The electronics bay of a washing drone is open at the back, where cables leave it. Close it against spray. 300 a year.

Datum: the deck's top, on the aircraft's midline, looking forward. The side rails' inner faces are 146 mm out, and the rails are 20 mm wide and 40 high. A thin plastic cover comes down last; its rim stops 42 mm above the deck and has no support between the rails.

The cables are laid first, with plugs on their ends:
- three looms of 12 mm, 20 mm above the deck, at 128 mm left, 110 mm right and 128 mm right;
- one aerial lead of 2 mm, 9.5 mm above the deck, at 104 mm left.

The wall carries no load. It should come out when a loom is replaced, and go back without unplugging the rest.

Something soft can fill this opening and seal round cables without glands. I cut the wall from closed-cell foam 16 mm thick, which takes up no water. A laser follows the outline and needs no die for 300 a year.

The cables are there already, so every opening has a slit down to the lower edge, and the wall is pushed down over them. The slits are knife cuts, made along a rule after the laser has cut the rest. They take no foam away, so the squeeze between the rails holds them shut. Slits 1 mm wide would let spray in: the 1 mm of squeeze on each side would meet two of them there, so at least half their width would remain; the foam is whole above them and takes up part of the squeeze itself. The model draws the cuts 0.1 mm wide, to show their places.

The looms have 12 mm holes, their own size. The aerial lead has a 2 mm hole, also its own size, 9.5 mm above the deck. A slot 3 mm wide and 4 high would be easier to meet, but would leave about 7 mm² open round the lead.

Between the rails the foam is 1 mm too wide on each side, so it holds itself. Over the rails it stands 43 mm above the deck, 1 mm more than the cover's rim leaves. Toward the middle it rises to 46, because the rim is free there and can bow upward. Glue on the lower edge holds it to the deck; it has to be cut and renewed when a loom is replaced.

The part in OpenSCAD (millimetres):

```openscad
// Rear bulkhead. x runs to the right from the midline, y up and z aft; the deck's top is at y = 535.

$fn = 96;
eps = 0.01;

ARM_Z = 555;
FRAME_H = 40;
FRAME_FOOT = ARM_Z - FRAME_H / 2;
FRAME_TOP = ARM_Z + FRAME_H / 2;
GASKET_T = 3;
RAIL_W = 20;
RAIL_X = 156;
RAIL_OUT = RAIL_X + RAIL_W / 2;
RAIL_IN = RAIL_X - RAIL_W / 2;
RTK_AT = [104, 290];
COAX_D = 2;
COAX_Z = 543.5;
LOOM_D = 12;
SIDE_LANE = 128;
CENTRE_LANE = 110;
BULKHEAD_T = 16;
BULKHEAD_SQUEEZE = 1;
BULKHEAD_SLIT = 0.1;  // the slits are knife cuts, which take no foam away; this width only shows their places
RTK_LEAD_Z = COAX_Z + 1;

// The corners of a right half, continued round its mirror image.
function both_halves(corners) = concat(
    corners,
    [for (i = [len(corners) - 1 : -1 : 0]) [-corners[i][0], corners[i][1]]]
);

// A round hole for a loom or a single lead, with a slit down to the foot.
module lead_hole(x, d, z) {
    translate([x, z])
        circle(d = d);
    translate([x - BULKHEAD_SLIT / 2, FRAME_FOOT - eps])
        square([BULKHEAD_SLIT, z - FRAME_FOOT + eps]);
}

module rear_bulkhead_outline() {
    top = FRAME_TOP + GASKET_T;
    difference() {
        polygon(both_halves([
            [RAIL_IN + BULKHEAD_SQUEEZE, FRAME_FOOT],
            [RAIL_IN + BULKHEAD_SQUEEZE, FRAME_TOP],
            [RAIL_OUT, FRAME_TOP],
            [RAIL_OUT, top],
            [RAIL_IN, top],
            [RAIL_IN - 20, top + GASKET_T]
        ]));
        for (x = [SIDE_LANE, -SIDE_LANE, CENTRE_LANE])
            lead_hole(x, LOOM_D, ARM_Z);
        lead_hole(-RTK_AT[0], COAX_D, RTK_LEAD_Z);
    }
}

linear_extrude(height = BULKHEAD_T)
    rear_bulkhead_outline();
```
